Design the rear body of a three-phase fuse switch. It hangs on a busbar board and carries everything else. Positions are (sideways from the middle, height from the lower end); depths run forward from the board's face.

- Board: lower edge at 14.5, 2.2 mm cover, slots 15 mm long at 4.5 mm pitch with 2 mm webs between, 12 mm deep. The unit hooks in at (±15.75, 19.5), then swings until a sprung latch catches at 169.5.
- Plug contacts: (-13.5, 52.5), (0, 136.5), (13.5, 94.5).
- Terminal frames, 13.6 x 12 mm: (±15.3, 37.8), (0, 60). Cables enter from below; screws take 4 Nm.
- Handle: 9 mm journals at 63 high, 22.5 deep. Opening presses each rearward with 104 N.
- Front housing: seats 28.6 deep below 91 high, 14.1 above. Screws at (±14, 122), (12.3, 51.5).

Between phases: 8 mm clearance, 10 mm creepage. Indoors, IP20. Other devices leave 49.5 mm of width; height 200 at most. 40,000 a year.

The base is insulator, bearing and bracket at once, and 40,000 a year pays for a mould with a slide for the cable mouths. PA6-GF30 V0 insulates, resists flame and is tough enough for hooks.

Walls 1.3 mm thick at the root part the poles and rise in steps to the housing's two seats. The rear wall is 1.5 mm, and 0.8 mm behind the terminal frames. Two posts below each frame and a ledge above it, with 0.2 mm of play at either, stop it turning under the screw. The floor below each frame is level with the frame's own, so a cable slides straight in.

The base forms the rear half of each of the handle's bearings, which takes the 104 N. The housing forms the front half.

Two fixed hooks with 1.5 mm barbs hold behind the board's cover. Six ribs, 2 x 14.6 mm, enter the 15 mm slots and carry the weight. Their upper edges slope by 1.2 mm, and a 0.8 mm groove clears the board's lower edge, so that the unit can swing in.

The part in FreeCAD (millimetres):

```python
"""Base."""

import math
import FreeCAD as App
import Part
from FreeCAD import Vector

WIDTH, HEIGHT, PLUG_DEPTH = 49.5, 174.5, 10
HALF = WIDTH / 2
WALL, PLAY, DRAFT = 1.5, 0.2, 0.5
# Frames of the outlines: u, v across the part and w along the extrusion
PLAN = App.Placement()
FRONT = App.Placement(Vector(), App.Rotation(Vector(1, 0, 0), 90))
SIDE = App.Placement(Vector(), App.Rotation(Vector(0, -1, 0), Vector(0, 0, 1), Vector(-1, 0, 0)))
FUSE_X, LOWER_Z, UPPER_Z, LOWER_BLADE, UPPER_BLADE = 11.75, 54, 130, 38.3, 24
CLIPS_APART = 57.5
BASE_D, FOOT_H, PANEL_D, PANEL_Z, CHIN_D, PIER_Z = 17.5, 8.5, 25, 31, 65.5, 150
FLANK = 19.2
TOP_Z = 173.5
WAIST_Z = (LOWER_Z + UPPER_Z) / 2
CHEEK_Z = 56
GUIDE_PLAY = 0.1
LAP_X, LAP_Z, LAP_D = (22.25, 24.05), (21.3, 35.9), 70.5  # the base laps behind the side panels beside the fuses' end plates
GAS_VENT_D = [21 + 3.45 * i for i in range(10)]
PIVOT = (22.5, 63)
HUB_R = 6
CHEEK = (17.85, 19.3)
BEARING_Z = 69.3
JOURNAL = 9
JOURNAL_END = 15.5
ARM_STEP = 21.9
TRACK_T = 3
JAW_W = 8
JAW_DROP = 10
MID, HIGH = UPPER_BLADE - JAW_DROP, LOWER_BLADE - JAW_DROP
UPPER_DECK, LOWER_DECK = MID + 0.1, HIGH + 0.3
JAW_OUT = (CLIPS_APART + JAW_W) / 2
PLUG_W = 12
PARTITION = (7, 8.3)
RISER_D = 19
TRACK_END = 15.5
CHUTE_FOOT = -6
CHUTE_WALL = 1
PLATE_W = 13.4
CHUTE_X = (PLATE_W + CHUTE_WALL) / 2
PITCH, BOARD_Z, BAR_CENTRES, LATCH_ROWS, BOARD_SKIN, RIB_L = 4.5, 94.5, 42, 150, 2.2, 14.6
PLUGS = [(-3 * PITCH, BOARD_Z - BAR_CENTRES), (0, BOARD_Z + BAR_CENTRES), (3 * PITCH, BOARD_Z)]
HOOK_X, HOOK_W, HOOK_T, HOOK_L, BARB = 3.5 * PITCH, 2.4, 3, 6, 1.5
HOOK_Z, LATCH_Z = (BOARD_Z + s * LATCH_ROWS / 2 - HOOK_T / 2 for s in (-1, 1))
LATCH_TRAVEL, BUTTON, BUTTON_D = 2, 8, 11.7
SPRING_L = 9.5
SPRING_X = 11.5
SPRING_D = 4.1
SPRING_Z = LATCH_Z + HOOK_T - SPRING_L
TERMINAL_X, TERMINAL_Z, MIDDLE_Z, CABLE_D = 15.3, 37.8, 60, 16.1
TERMINALS = [(-TERMINAL_X, TERMINAL_Z), (0, MIDDLE_Z), (TERMINAL_X, TERMINAL_Z)]
FRAME_W = 13.6
FRAME_L = 12
FRAME_T = 1.6
MOUTH = 10.3
SKIN = 0.8
FLOOR_D = SKIN + FRAME_T
# x, z and the turn that puts the boss's seam inside the wall beside it
FIXINGS, FIXING_SEAT = [(-14, 122, 180), (14, 122, 0), (12.3, 51.5, 180)], (3, 5)
INNER_SNAP_Z = (31, 43)
OUTER_SNAP_Z = (20, 24)
SNAP_BARB = 0.8
SNAPS = [(6, INNER_SNAP_Z), (LAP_X[0] - SNAP_BARB, OUTER_SNAP_Z)]


def mirrored(half):
    """A symmetric run of points from its right half."""
    return [(-p[0], *p[1:]) for p in half[::-1]] + half


def rect(u0, u1, v0, v1, r=0):
    return [(u0, v0, r), (u1, v0, r), (u1, v1, r), (u0, v1, r)]


def about(u, v, wide, high, r=0):
    return rect(u - wide / 2, u + wide / 2, v - high / 2, v + high / 2, r)


def corners(points, w, inset=0):
    """The corners (u, v) or (u, v, r) at w, each as one point or as three on its arc; an inset needs them anticlockwise."""
    found = []
    for a, b, c in zip(points[-1:] + points[:-1], points, points[1:] + points[:1]):
        n = Vector(a[1] - b[1], b[0] - a[0], 0).normalize()
        m = Vector(b[1] - c[1], c[0] - b[0], 0).normalize()
        mitre = (n + m) * (1 / (1 + n.dot(m)))
        corner = Vector(b[0], b[1], w) + mitre * inset
        if sum(b[2:]):
            r = b[2] - inset
            centre = corner + mitre * r
            found.append([centre - n * r, centre - (n + m).normalize() * r, centre - m * r])
        else:
            found.append([corner])
    return found


def outline(ring):
    """A face within a ring of corners."""
    edges = []
    for here, following in zip(ring, ring[1:] + ring[:1]):
        if len(here) == 3:
            edges.append(Part.Arc(*here).toShape())
        edges.append(Part.LineSegment(here[-1], following[0]).toShape())
    return Part.Face(Part.Wire(edges))


def tapered(foot, top):
    """A solid between two rings of corners, with flat sides and conical corners (square ones if rounded)."""
    faces = [outline(foot), outline(top)]
    for a, b, c, d in zip(foot, foot[1:] + foot[:1], top, top[1:] + top[:1]):
        if len(a) == 3:
            faces.append(Part.LineSegment(a[0], c[0]).toShape().revolve(Part.Circle(*a).Center, Vector(0, 0, 1), 90))
        faces.append(Part.Face(Part.makePolygon([a[-1], b[0], d[0], c[-1], a[-1]])))
    return Part.makeSolid(Part.makeShell(faces))


def placed(solid, on, pair):
    """The solid in its frame, and its mirror image if it is one of a pair."""
    solids = [solid]
    if pair:
        solids.append(solid.mirror(Vector(), on.Rotation.inverted().multVec(Vector(1, 0, 0))))
    return [s.transformed(on.toMatrix()) for s in solids]


def pad(points, start, end, on=FRONT, draft=DRAFT, pair=False):
    """Extrudes an outline from start to end, narrowing by the draft; pair repeats it on the other side."""
    if draft:
        inset = abs(end - start) * math.tan(math.radians(draft))
        solid = tapered(corners(points, start), corners(points, end, inset))
    else:
        solid = outline(corners(points, start)).extrude(Vector(0, 0, end - start))
    return placed(solid, on, pair)


def disc(u, v, across, start, end, on=FRONT, draft=DRAFT, pair=False):
    """A round pad."""
    r, length, foot = across / 2, end - start, Vector(u, v, start)
    if draft:
        solid = Part.makeCone(r, r - length * math.tan(math.radians(draft)), length, foot)
    else:
        solid = Part.makeCylinder(r, length, foot)
    return placed(solid, on, pair)


def across(points):
    """Extrudes a side outline from flank to flank, through corners (depth, z) or arcs (through depth, z, to depth, z)."""
    def at(p):
        return Vector(-WIDTH, -p[0], p[1])

    edges = []
    for a, b in zip(points, points[1:] + points[:1]):
        if len(b) == 4:
            edges.append(Part.Arc(at(a[-2:]), at(b[:2]), at(b[2:])).toShape())
        else:
            edges.append(Part.LineSegment(at(a[-2:]), at(b)).toShape())
    return Part.Face(Part.Wire(edges)).extrude(Vector(2 * WIDTH, 0, 0))


def cable_mouths():
    """Openings in the base's lower end for the cables and the arc gas; they run on under the ledges and ribs"""
    floor = PLAY - FLOOR_D
    mouths = Part.makeCompound(pad(rect(TERMINAL_X - 6.8, 22.9, -CABLE_D, floor), -1, OUTER_SNAP_Z[1], on=PLAN, pair=True))
    for x, z in ((HOOK_X - 2, 13), (PARTITION[1], HOOK_Z + 0.5)):
        mouths = mouths.cut(pad(rect(x, HOOK_X + 2, z, PANEL_Z), 0, BASE_D, draft=0, pair=True))
    mouths = mouths.fuse(pad(rect(-7.25, 7.25, -CABLE_D, floor), -1, INNER_SNAP_Z[1], on=PLAN, draft=DRAFT / 2))
    for x, _ in TERMINALS:  # a fin keeps a finger out, and is broken off for cables over 10 thick
        mouths = mouths.cut(pad(rect(x - SKIN / 2, x + SKIN / 2, -BASE_D, -FLOOR_D - MOUTH), -1, INNER_SNAP_Z[1], on=PLAN, draft=0))
    vents = []
    for d in GAS_VENT_D[4:8]:
        vents += pad(about(21, -d, 2.8, 1.8, 0.5), -1, 11, on=PLAN, pair=True)
    return mouths.fuse(vents)


def rear_openings():
    """Pockets and slots in the base's rear face"""
    openings = pad(rect(FLANK + 0.4, HALF - WALL, PIER_Z + WALL, HEIGHT - WALL), 0, BASE_D - WALL, pair=True)
    for x, z in PLUGS:
        openings += pad(about(x, z, 7.6, PLUG_W + 2 * PLAY), 0, WALL, draft=0)
    openings += pad(rect(HOOK_X - 1.4, HOOK_X + 1.4, LATCH_Z - LATCH_TRAVEL, LATCH_Z + HOOK_T), 0, WALL, draft=0, pair=True)
    for x, z, _ in FIXINGS:
        openings += disc(x, z, 6.3, 0, FIXING_SEAT[0])
    openings += pad(rect(-BUTTON - 0.3, BUTTON + 0.3, HEIGHT - 2, HEIGHT + 1), 0, BUTTON_D + PLAY)
    openings.append(across([(0, HOOK_Z - PLAY), (0.8, HOOK_Z - 3.5), (0, HOOK_Z - 7)]))  # clears the board's edge while the unit swings in
    return openings


def bearing():
    """Base and housing each hold half of the handle's bearings"""
    return disc(*PIVOT, JOURNAL + PLAY, JOURNAL_END - 0.3, FLANK + 1, on=SIDE, draft=0, pair=True)


def hook_window():
    return rect(HOOK_X - 1.5, HOOK_X + 1.5, HOOK_Z - BARB - 0.5, HOOK_Z + 0.05)


base = pad(rect(-HALF, HALF, 0, HEIGHT, 0.8), 0, BASE_D)[0]
base = base.fuse(pad(rect(-HALF, HALF, FOOT_H - PLAY, WAIST_Z, 0.8), 0, CHIN_D))
base = base.cut(pad(rect(-22.95, 22.95, FOOT_H + 1.8, TOP_Z), CHIN_D, WALL))
base = base.cut(across([
    (CHIN_D + 1, 26), (CHIN_D, 27.3), (64.3, 30.1, 61.5, PANEL_Z), (29, PANEL_Z + 0.3), (26.2, 32.5, PANEL_D, 35.3), (PANEL_D, 79.5),
    (23.8, 82.3, 21, 83.4), (15, 83.5), (7.2, 87.5, 4.5, 96), (8.2, 123.5, BASE_D, PIER_Z), (CHIN_D + 1, PIER_Z)]))

# Inner walls of the channels in which the arms swing, and the shoulders above them
base = base.fuse(pad(rect(CHEEK[0], HALF - WALL, CHEEK_Z - 0.5, PIVOT[1] - 2.5), 1, PIVOT[0], pair=True))  # cradles behind the arms' hubs
base = base.cut(pad(rect(CHEEK[1], 22.2, CHEEK_Z + 0.9, PIVOT[1] - 3.9), PIVOT[0], WALL, pair=True))
base = base.cut(disc(*PIVOT, 2 * HUB_R + PLAY, FLANK - 0.5, ARM_STEP + 0.5, on=SIDE, draft=0, pair=True))
base = base.fuse(pad(rect(*CHEEK, CHEEK_Z, BEARING_Z), 1, PIVOT[0], pair=True))
base = base.cut(bearing())
base = base.fuse(pad(rect(*CHEEK, CHEEK_Z, TOP_Z), 1, UPPER_DECK, pair=True))
base = base.fuse(pad(rect(FLANK - 1, HALF - 1, PIER_Z, TOP_Z), 1, BASE_D, pair=True))
base = base.fuse(pad(rect(FLANK, HALF - PLAY, HEIGHT - 5, HEIGHT - PLAY, 0.7), BASE_D, BASE_D + 0.5, pair=True))
base = base.cut(pad(rect(-FLANK - PLAY, FLANK + PLAY, WAIST_Z, HEIGHT + 1), BASE_D + 1, UPPER_DECK))

# Phase walls, terminal pockets, and floors that lead the cables level into the frames
base = base.fuse(pad(rect(*PARTITION, FOOT_H + 1, 108), 1, UPPER_DECK, pair=True))
base = base.fuse(pad(rect(*PARTITION, FOOT_H + 1, WAIST_Z - 1.2), 1, RISER_D - 0.3, pair=True))
base = base.fuse(pad(rect(*PARTITION, INNER_SNAP_Z[0] - 0.8, LOWER_Z + 28.6), 1, LOWER_DECK, pair=True))
for x, span in SNAPS:
    snap = [(x, 1 - CABLE_D), (x, -CABLE_D - 1), (x + 1.4, -CABLE_D - 4), (x + 1.4, 1 - CABLE_D)]
    base = base.fuse(pad(snap, *span, on=PLAN, draft=0, pair=True))
under = FLOOR_D + MOUTH
for x, z in TERMINALS:
    near, far = z - FRAME_L / 2 - PLAY, z + FRAME_L / 2 + PLAY
    base = base.fuse(pad(rect(x - 7.5, x + 7.5, FOOT_H, near), 1, FLOOR_D + 0.05, draft=0))
    for s in (-1, 1):
        base = base.fuse(pad(about(x + s * 6.55, near - 0.8, 2.5, 1.6), 1, under + 6))
    base = base.fuse(pad(rect(x - 7.8, x + 7.8, far, far + 2.3), 1, under))
    base = base.cut(pad(about(x, z, FRAME_W + 0.3, FRAME_L + 0.3), WALL, SKIN, draft=0))
    if x:
        base = base.fuse(pad(rect(x - 7.8, x + 7.8, far + 1, far + 2.3), 1, LOWER_DECK))
for top, d in ((CHEEK_Z, PANEL_D + 6), (LAP_Z[1] - GUIDE_PLAY, LAP_D)):
    base = base.fuse(pad(rect(*LAP_X, LAP_Z[0] + 0.6, top), 1, d, pair=True))

# Supports of the tracks and arc chutes, a wall over the top jaw's foot, and cups for the latch springs
top_jaw = UPPER_Z + JAW_OUT
for z in (WAIST_Z - 0.5, top_jaw - 5):
    base = base.fuse(pad(about(0, z, 15.6, WALL), 1, MID - TRACK_T))
base = base.fuse(pad(about(CHUTE_X, top_jaw, WALL, 10), 1, MID + CHUTE_FOOT, pair=True))
for wide, d in ((17.6, MID), (15.8, MID + 5)):
    base = base.fuse(pad(about(0, top_jaw + 5.1, wide, WALL), 1, d))
chute_seats = [(s * CHUTE_X, OUTER_SNAP_Z[0] - PLAY, CHUTE_FOOT) for s in (-1, 1)]
for u, end, rise in ((0, TRACK_END - 0.1, 0), (0, HOOK_Z, -TRACK_T), *chute_seats):
    base = base.fuse(pad(rect(FUSE_X + u - WALL / 2, FUSE_X + u + WALL / 2, FOOT_H + 1, end), CABLE_D - 1, HIGH + rise, pair=True))
cup = mirrored([(2.7, 0), (2.7, 3.5), (4.2, 3.5), (4.2, -WALL)])[::-1]
base = base.fuse(pad([(SPRING_X + u, SPRING_Z + v) for u, v in cup], 1, SPRING_D + 3, pair=True))
for x, z, turn in FIXINGS:
    boss = disc(x, z, 9, 1, FIXING_SEAT[1])[0]
    base = base.fuse(boss.rotated(Vector(x, 0, z), Vector(0, 1, 0), turn))
    base = base.cut(disc(x, z, 3.2, *FIXING_SEAT, draft=0))

# Guard ribs and fixed hooks for the board
for _, z in PLUGS:  # their upper edges slope, so that the unit swings in about the fixed hooks
    base = base.fuse(pad(about(1.5 * PITCH, z, 2, RIB_L), 0, -PLUG_DEPTH, pair=True))
    base = base.cut(across([(0, z + RIB_L / 2), (-PLUG_DEPTH, z + RIB_L / 2), (-PLUG_DEPTH, z + RIB_L / 2 - 1.2)]))
base = base.fuse(pad(rect(HOOK_X - HOOK_W / 2, HOOK_X + HOOK_W / 2, HOOK_Z, HOOK_Z + HOOK_T), 0, -HOOK_L, pair=True))
barb = [(-BOARD_SKIN, HOOK_Z + 1), (-BOARD_SKIN, HOOK_Z - BARB), (-BOARD_SKIN - 0.6, HOOK_Z - BARB), (0.3 - HOOK_L, HOOK_Z + 0.2)]
base = base.fuse(pad(barb, HOOK_X - 1.1, HOOK_X + 1.1, on=SIDE, draft=0, pair=True))
base = base.cut(pad(hook_window(), FLOOR_D + 1, 0, draft=0, pair=True))
base = base.cut(cable_mouths())
base = base.cut(rear_openings())

result = base.removeSplitter()
Part.show(result)
```
